A battery and electronics box sits in full sun on a robot and must be tight to IP65. This part seals its lift-off lid.

- The box's rim is a 1 mm sheet edge, 246 x 372 mm outside.
- The lid is a shallow tray, 250 x 376 mm inside. Latched, its inner face lies 3.5 mm above the rim.
- The lid may sit up to 2 mm off centre in either direction, and must seal there too.
- The box's contents reach to 2.5 mm below the rim and must not be pressed.
- Less of the sun's heat should get from the lid to the battery.
- The part stays in the lid when it is taken off. -20 to 45 °C air, dust, rain.
- Yearly need: 300.

A narrow frame of foam would have to follow a rim that can shift by 2 mm each way. A whole sheet meets the rim wherever the lid sits, and also insulates the lid over the battery.

I use self-adhesive closed-cell foam, 5 mm thick. With 3.5 mm between lid and rim, the edge sinks in by 1.5 mm, or 30%. The foam's lower face then lies 1.5 mm below the rim, 1 mm clear of the contents.

The sheet is 251 x 377 mm, 1 mm over the lid's inside, so its edges press on the lid's walls all round and leave no gap for an off-centre rim to fall into. The corners have a 1.5 mm radius. A plain outline with no holes is quickly cut on a steel-rule die, and the part is glued in once.

The part in FreeCAD (millimetres):

```python
"""Lid gasket."""

import FreeCAD as App
import Part
from FreeCAD import Vector

BOX_T = 1
LID_W = 252
LID_L = 378
LID_GASKET_T = 5  # a whole sheet, which also keeps the lid's heat off the battery; the box's rim sinks 1.5 into it
LID_GASKET_PRESS, LID_GASKET_R = 0.5, 1.5  # its edge presses on the lid's skirt all round, so that the rim meets foam wherever the lid lies in its play
LID_GASKET_SIZE = [side - 2 * BOX_T + 2 * LID_GASKET_PRESS for side in (LID_W, LID_L)]

width, length = LID_GASKET_SIZE
gasket = Part.makeBox(width, length, LID_GASKET_T, Vector(-width / 2, -length / 2, 0))
upright = [e for e in gasket.Edges if abs(e.BoundBox.ZLength - LID_GASKET_T) < 0.01]
gasket = gasket.makeFillet(LID_GASKET_R, upright)

result = gasket
Part.show(result)
```
